An arm pivots on a 25 mm pin in two opposed 32005 taper roller bearings, and something must keep their inner rings apart. The facing ends of those rings are 187.4 mm from each other and 31.6 mm across; the outer rings open to 40 mm there. Between the bearings the hub has a 41 mm bore, filled with grease. Screws in the pin's ends clamp the inner rings with about 10 kN, which must not pass through the rollers. The bearings should end up with 0.02 mm of preload, and the distance between their seats differs a little from one welded hub to the next. The yearly need is 40.

The clamp needs a solid path from ring to ring, so I use one steel tube around the pin. S355 drawn tube of 32 x 26 mm needs only its ends turned. The bore clears the pin by 0.5 mm all round, and the outside matches the rings' ends and stays well away from the rollers and the hub.

The section is 273 mm², so 10 kN gives 37 MPa. The tube also shortens by about 0.03 mm, more than the preload itself, so that has to be allowed for when it is faced.

The nominal length is 187.4 mm, but each spacer is faced to suit its own hub. That is simpler than holding a welded hub to hundredths. The ends have 0.5 mm chamfers, so that no burr sits against a ring. It lives in grease and needs only oil.

The part in FreeCAD (millimetres):

```python
"""Root spacer."""

import FreeCAD as App
import Part
from FreeCAD import Vector

SHIELD_T = 0.3
HEAD_HALF = 120
HEAD_SIDE_T = 10
HEAD_INNER = HEAD_HALF - HEAD_SIDE_T
SHIM_T = 1
ROOT_SEAT = HEAD_INNER - SHIM_T - SHIELD_T - 15  # the shoulders of the 32005 cups
CONE_SPACER_D, CONE_SPACER_BORE = 32, 26

outside = CONE_SPACER_D
inside = CONE_SPACER_BORE
length = 2 * ROOT_SEAT
edge = 0.5

tube = Part.makeCylinder(outside / 2, length).cut(Part.makeCylinder(inside / 2, length))
rims = [e for e in tube.Edges if isinstance(e.Curve, Part.Circle)]

result = tube.makeChamfer(edge, rims)
Part.show(result)
```
